With the power off, the user of a desktop mill moves its table by turning the lead screws by hand. Each of the two horizontal screws needs a knob on its free end, which is 8 mm in diameter over its Tr8x8(P2) thread, rolled right to the tip, and stands 23 mm out of a flat end plate. The lower screw's axis is 31.5 mm above the bench, and the knob must clear the bench by at least 10 mm. Turning takes up to 0.2 N m. Under power the knob spins at 300 rpm within reach of the user, so it must have no edges that catch. It has to come off with a hand key for service. The firm builds 400 machines a year, so 800 knobs.

A 40 mm rim needs 0.2 / 0.02 = 10 N at the fingers, and leaves 11.5 mm between rim and bench. The knob is round all over, so it is turned from 6061-T6 bar and black anodised.

The rim is 8 mm thick with edges rounded to 1.5 mm, since it spins beside the user's hand. A 19 mm hub carries it away from the end plate and gives the fingers room behind it. At 25 mm overall, with 1 mm of gap to the plate, the knob covers the end of the screw.

One M4 set screw, 7 mm from the hub's end, locks it. The wall there is 5.5 mm, so a 5 mm set screw stays below the surface and cannot scratch a hand. Hub, bore and back of the rim are cut in one chucking, which keeps the rim running true. The rim has no holes through it: nothing on the mill would use them, and their sharp edges would miss the need for no edges that catch. The mouth of the set screw's hole would miss it too if left sharp, as it passes the user's hand five times a second at 300 rpm. So it is countersunk to 5 mm, which takes the cone 0.5 mm deep, just down to the end of the screw.

The model, in FreeCAD:

```python
"""Knob. The hub stands on z = 0."""

import FreeCAD as App
import Part
from FreeCAD import Vector

M4 = 4
LEAD_IN = 0.3
SCREW_D = 8
KNOB_D = 40
KNOB_T = 8
KNOB_L = 25
HUB_D = 19
KNOB_EDGE = 1.5
KNOB_SET, KNOB_SINK, HUB_R = 7, 5, 0.5


def circles(shape, radius):
    return [e for e in shape.Edges if isinstance(e.Curve, Part.Circle) and abs(e.Curve.Radius - radius) < 1e-5]


hub = Part.makeCylinder(HUB_D / 2, KNOB_L - KNOB_T)
knob = Part.makeCylinder(KNOB_D / 2, KNOB_T, Vector(0, 0, KNOB_L - KNOB_T))
part = hub.fuse(knob).removeSplitter()
part = part.cut(Part.makeCylinder(SCREW_D / 2, KNOB_L))

part = part.makeFillet(KNOB_EDGE, circles(part, KNOB_D / 2))
part = part.makeFillet(HUB_R, [e for e in circles(part, HUB_D / 2) if e.CenterOfMass.z > 1e-5])
hub_foot = [e for e in circles(part, HUB_D / 2) if abs(e.CenterOfMass.z) < 1e-5]
part = part.makeChamfer(LEAD_IN, hub_foot + circles(part, SCREW_D / 2))

# the cone starts just outside the hub and is KNOB_SINK wide at its surface
start = Vector(0, HUB_D / 2 + LEAD_IN, KNOB_SET)
sink_r = KNOB_SINK / 2 + LEAD_IN
hole = Part.makeCylinder(M4 / 2, HUB_D / 2, start, Vector(0, -1, 0))
sink = Part.makeCone(sink_r, 0, sink_r, start, Vector(0, -1, 0))  # 90 degrees
part = part.cut(hole.fuse(sink))

result = part
Part.show(result)
```
